Please design the lid for the service opening in a control cabinet's back. It keeps dust and splashes out, and comes off whenever a fitter needs to reach the wiring.

Take the opening's centre as datum. The opening is 260 mm wide and 440 mm high, in a flat 2 mm wall. Threads for M6 button-head screws (10.5 mm heads) wait behind the wall at 142 mm left and right, at heights of ±65 and ±195 mm. A foam gasket, 1.5 mm thick, lies round the opening and should be squeezed to 1.0 mm.

Cable glands reach up to 286 mm below the centre, and an air filter's bowl hangs down to 255 mm above it. The cabinet's edges are 185 mm to each side. There is no load beyond the gasket's push. We need 200 a year.

I drew a plate with all four edges folded outward. Only the gasket pushes on it, but a flat plate is too limp for that push, as the sum below shows. I cut it by laser from 2 mm DC01, fold it and powder-coat it.

It laps the opening by 24 mm all round, which makes it 308 × 488 mm. The screw rows then run down the middle of the lap, with 12 mm to the opening and 12 mm to the plate's edge. A 10.5 mm head sits fully on flat metal, since the bend takes only the outer 4 mm, and foam remains on both sides of each screw. Top and bottom edges lie 244 mm from the centre, clear of the filter bowl by 11 mm and of the glands by 42. The top fold stands 16 mm off the wall, though, and the bowl hangs closer to the wall than that, so it can't be drawn down past the lid. To clean the filter, the fitter switches the cabinet off and takes the lid off first.

Eight 7 mm holes give the M6 screws some play against the threads behind. The flat face's corners are rounded to 6 mm. The folds stop where the rounding begins, so the corners need no weld, and their free ends are rounded to 6 mm too, to spare the fitter's hands.

The weak spot is the top and bottom edge. No screw stands between the two rows, so over 284 mm only the folded edge's stiffness presses the foam. That needs a splash test.

A flat lid would miss the 1.0 mm there. At that squeeze even a soft foam pushes back with some 20 kPa, which is 0.48 N on each mm of a 24 mm lap. If half the lid's height helps to carry it (244 mm, I = 163 mm⁴), the sheet still bows by 5 × 0.48 × 284⁴ / (384 × 210,000 × 163) = 1.2 mm, and the whole squeeze is only 0.5 mm. So the edges are folded to a height of 15 mm, within the same 308 × 488 mm. Fold and lap together have I = 1300 mm⁴, and the bow falls to 0.15 mm. The side folds are needed too: they carry the top and bottom edges, which lie 49 mm beyond the last screws. The wall is 2 mm sheet too and takes the same push, so above and below the opening it bows inward about as far as the flat lid. I ask the wall's designer for a steel angle behind each of these two edges, 20 × 20 × 3 mm and 308 mm long, welded to the wall and to the ends of the strips that hold the threads. With I = 3900 mm⁴ it bows by 0.05 mm, so lid and wall together give way by 0.2 mm in the middle. The foam is then 1.2 mm thick there, still short of the full squeeze. The splash test is then for the folded lid on the stiffened wall, and must show that the foam still seals there.

Foam alone doesn't stop the screws at 1.0 mm, and they could crush it flat. So each passes a steel washer, 12 mm wide and 1 mm thick, between lid and wall. I ask the wall's designer to have the eight washers glued to the wall, centred on the threads, so that none drops into the wiring when the lid comes off. The gasket's designer is asked for 13 mm holes round them, which leave 5.5 mm of foam towards the opening. The washers meet the lid on its flat face, 2 mm short of the bend.

CAD program (CadQuery, mm):

```python
"""Service cover, seen from outside. The opening's centre is at x = 0, y = 550; z = 0 is the face that lies on the gasket."""

from math import radians, sin, cos
import cadquery as cq

SHEET, BEND_R, CORNER_R = 2, 2, 6
BEND, FOLD_H = SHEET + BEND_R, 15  # how far in from the lid's edge a fold begins, and its height over the gasket
HATCH, HATCH_Z, HATCH_LAP, HATCH_PITCH = (260, 440), 550, 24, 130  # the service opening in the back

HATCH_X = (HATCH[0] + HATCH_LAP) / 2
FLAT = [side + 2 * (HATCH_LAP - BEND) for side in HATCH]  # width and height of the flat face between the folds
S, C = sin(radians(45)), cos(radians(45))

flat_face = (
    cq.Sketch()
    .rect(*FLAT)
    .vertices()
    .fillet(CORNER_R)
    .reset()
    .rarray(2 * HATCH_X, HATCH_PITCH, 2, 4)
    .circle(7 / 2, mode="s")
)
piece = cq.Workplane("XY", origin=(0, HATCH_Z, 0)).placeSketch(flat_face).extrude(SHEET)

for i, k in ((1, 0), (-1, 0), (0, 1), (0, -1)):  # a fold on each edge, as far as the rounded corners
    edge = cq.Plane(
        origin=(i * FLAT[0] / 2, HATCH_Z + k * FLAT[1] / 2, 0), xDir=(i, k, 0), normal=(k, -i, 0)
    )
    fold = (
        cq.Workplane(edge)  # section, outward from the flat face's edge
        .moveTo(0, 0)
        .threePointArc((BEND * S, BEND - BEND * C), (BEND, BEND))
        .lineTo(BEND, FOLD_H)
        .lineTo(BEND_R, FOLD_H)
        .lineTo(BEND_R, BEND)
        .threePointArc((BEND_R * S, BEND - BEND_R * C), (0, SHEET))
        .close()
        .extrude(FLAT[abs(i)] / 2 - CORNER_R, both=True)
        .faces(">Z")
        .edges()
        .filter(lambda e: e.Length() < 2 * SHEET)
        .fillet(CORNER_R)  # the folds' free ends
    )
    piece = piece.union(fold)

result = piece
```
